- Floor of a 250 kg cargo deck; the load may stand on one 600 x 400 mm footprint. 200 a year, and low mass matters.
- Datum: the deck's middle, X along it. The steel frame is 1,560 mm long.
- Supports: sills centred at Y ±315; edge tubes from Y ±590, with railing pads from ±602; cross tubes at X ±280, ±445, ±610 and ±765; arms outboard of the sills at X ±280 and ±735.
- M6 threads in the welded frame: X ±210 and ±720 at Y ±315; X ±280 and ±735 at Y ±565.
- Bolts with 16 mm heads, which hold the deck to the hull, lie under the floor at X ±120 and ±620, Y ±315. They must be reachable from above.
- Two 48.3 mm pipes pass at X 0, Y ±270.
- A service hatch with 316 mm square walls stands in the middle.

One flat sheet covers the frame: 1,560 x 1,200 mm, ending 2 mm short of the railing pads. In 3 mm aluminium it weighs about 14 kg; steel of that thickness would weigh 42.

Away from the hatch, whose walls stiffen the sheet, the widest strip under a crate spans 260 mm, between sill and edge. With all 250 kg on one footprint the pressure is 10.2 kPa, and the bending stress 0.75 x 0.0102 x 260²/3² = 57 MPa. 5052-H32 stands about 190, and it welds well, which the hatch walls need.

Everything is cut by laser in one pass. The 16 screw holes are 9 mm for M6 screws, which takes up 1.5 mm of scatter in the welded frame. Eight 19 mm holes let the hull bolts' heads through, so the deck lifts off with its floor on. The pipes get 52.3 mm holes. The hatch opening is 292 mm square, which leaves a ledge for the walls to stand on.

CAD program (FreeCAD, mm):

```python
"""Deck floor."""

import FreeCAD as App
import Part
from FreeCAD import Vector

TUBE = 30
HALF = TUBE / 2
PIPE = 48.3
HULL_X = 780
HULL_Y = 330
FRAME_Y = HULL_Y - HALF
FLOOR_T = 3
FLOOR_Y = 600
BEARER_X = 280
OUTRIGGERS = (-735, -BEARER_X, BEARER_X, 735)
DECK_BOLTS, FLOOR_SCREWS, EDGE_SCREW_Y, ACCESS_D = (-620, -120, 120, 620), (-720, -210, 210, 720), 565, 19
HATCH = 316
CONDUIT_Y = 270


def rounded_box(length, width, t, radius):
    """A box centred in x and y, standing on z = 0, with rounded upright edges."""
    box = Part.makeBox(length, width, t, Vector(-length / 2, -width / 2, 0))
    upright = [e for e in box.Edges if e.BoundBox.ZLength > t / 2]
    return box.makeFillet(radius, upright)


def plate(shape, t, *holes):
    """A flat piece; holes as (points, diameter)."""
    drills = [Part.makeCylinder(d / 2, t + 2, Vector(x, y, -1)) for points, d in holes for x, y in points]
    return shape.cut(drills)


FLOOR_HOLES = [(x, s * FRAME_Y) for s in (-1, 1) for x in FLOOR_SCREWS] + [(x, s * EDGE_SCREW_Y) for s in (-1, 1) for x in OUTRIGGERS]
ACCESS_HOLES = [(x, s * FRAME_Y) for s in (-1, 1) for x in DECK_BOLTS]  # over the hull bolts, so that the deck lifts off with its floor on

shape = rounded_box(2 * HULL_X, 2 * FLOOR_Y, FLOOR_T, 6).cut(rounded_box(HATCH - 24, HATCH - 24, FLOOR_T, 12))

result = plate(shape, FLOOR_T, (FLOOR_HOLES, 9), (ACCESS_HOLES, ACCESS_D), ([(0, -CONDUIT_Y), (0, CONDUIT_Y)], PIPE + 4))
Part.show(result)
```
